Fitters reach a drive belt inside a robot's elbow through an opening in the aluminium casting, 42 mm wide and 28 mm high. We need something to close it.

The opening lies near the middle of a flat, machined recess, 63 by 37 mm with 5 mm corner radii. The metal beside the opening is thick enough for M3 threads 5 mm deep. Nothing should stand more than 4 mm above the recess floor, since the elbow passes close to the user's fixtures.

It carries no load, but has to keep out fingers, tools and coarse dust (IP40) in a dry room. It is opened only when the belt is changed or its tension tried. It is seen from outside and should match the white arm. Quantity: 1,500 a year.

With no load to carry, a flat sheet plate is enough. I use 1.5 mm DC01, laser cut, tumbled so that its edges are safe to handle, and painted with the arm.

At 62 by 36 mm with 5 mm corners it drops into the recess with 0.5 mm of room all round. It overlaps the opening by 10 mm at each side, and lies metal to metal on the machined floor, which should do for IP40 without a gasket.

Two M3 screws hold it, one on each side land, 54 mm apart and 3 mm above the plate's middle. Their 3.4 mm holes allow for the casting's tolerances. With low button heads of 1.65 mm the whole stands 3.15 mm above the recess floor, inside the 4 mm allowed.

CAD program (CadQuery, mm):

```python
"""Elbow hatch, drawn flat: its back, which lies on the recess floor, is on z = 0, and y points up. Its middle is at (0, 62), not at the origin."""

import cadquery as cq

CLEAR = {2.5: 2.9, 3: 3.4, 4: 4.5, 5: 5.5, 6: 6.6, 10: 11}
HATCH_AT, HATCH = (0, 62), (62, 36, 1.5)  # the elbow's drive belt is guided on and tried through this hatch
HATCH_TAPS = [(y, HATCH_AT[1] + 3) for y in (-27, 27)]

plate = (
    cq.Workplane("XY")
    .moveTo(*HATCH_AT)
    .rect(*HATCH[:2])
    .extrude(HATCH[2])
    .edges("|Z")
    .fillet(5)
)
holes = cq.Workplane("XY").pushPoints(HATCH_TAPS).circle(CLEAR[3] / 2).extrude(HATCH[2])

result = plate.cut(holes)
```
